Background: a 200 W servo motor drives a robot's forearm roll by a toothed belt. It needs a mounting that also lets a fitter set the belt's tension.

Datum: motor axis on the housing's rear face, x pointing away from the driven shaft, which lies at x = -66.8 mm.

- Motor: 60 mm square, 50 mm pilot, four M4 clearance holes on a 70 mm circle at 45°. It hangs inside a window of 66 x 64 mm.
- Housing: M5 threads at (-22, ±40) and (2, ±40).
- Adjustment: at least 1 mm each way along x.
- Belt pull: 1.9 N m at the motor's peak, at a pitch radius of 15.9 mm, plus tension.
- Room: on the +x side a cover's gasket leaves a radius of 49 mm, and round a screw at y = 0 it comes in to x = 34.7; at x = -39 a bearing seat begins.
- 300 a year, in a closed, dry space.

The belt pulls with only 1.9/0.0159 = 120 N beyond its tension, so the screws' threads set the thickness, not bending. In 4 mm of S235 an M4 thread has nearly six turns, and the motor's screws go straight into the plate.

Four slots, 5.5 mm wide, let it slide 1.5 mm each way on its M5 screws. The motor has 3 mm to each side along x in the window, so it never touches. A 50.3 mm hole takes the pilot.

The blank is 63 x 94 mm. Its two outer corners are cut off at a slant, which keeps them within the 49 mm radius even with the plate pushed fully outward. The inner edge stops at x = -31, clear of the bearing.

It is a flat laser part, tapped, deburred and zinc plated.

The part in CadQuery (millimetres):

```python
"""J4 motor plate."""

import cadquery as cq

MOTOR_PLATE = 4
J4_PLATE = [(-31, -47, 4), (12, -47, 6), (32, -30, 6), (32, 30, 6), (12, 47, 6), (-31, 47, 4)]

# servo
pilot = 50
circle = 70
bolt = 4

# J4 plate screws
clearance = 5.5

blank = cq.Workplane("XY").polyline([p[:2] for p in J4_PLATE]).close().extrude(MOTOR_PLATE)
for x, y, radius in J4_PLATE:
    blank = blank.edges(cq.selectors.NearestToPointSelector((x, y, MOTOR_PLATE / 2))).fillet(radius)

result = (
    blank
    .faces(">Z").workplane(origin=(-10, 0, 0))
    .rarray(24, 80, 2, 2).slot2D(3 + clearance, clearance).cutThruAll()
    .faces(">Z").workplane(origin=(0, 0, 0))
    .hole(pilot + 0.3)
    .faces(">Z").workplane(origin=(0, 0, 0))
    .polarArray(circle / 2, 45, 360, 4).hole(bolt)
)
```
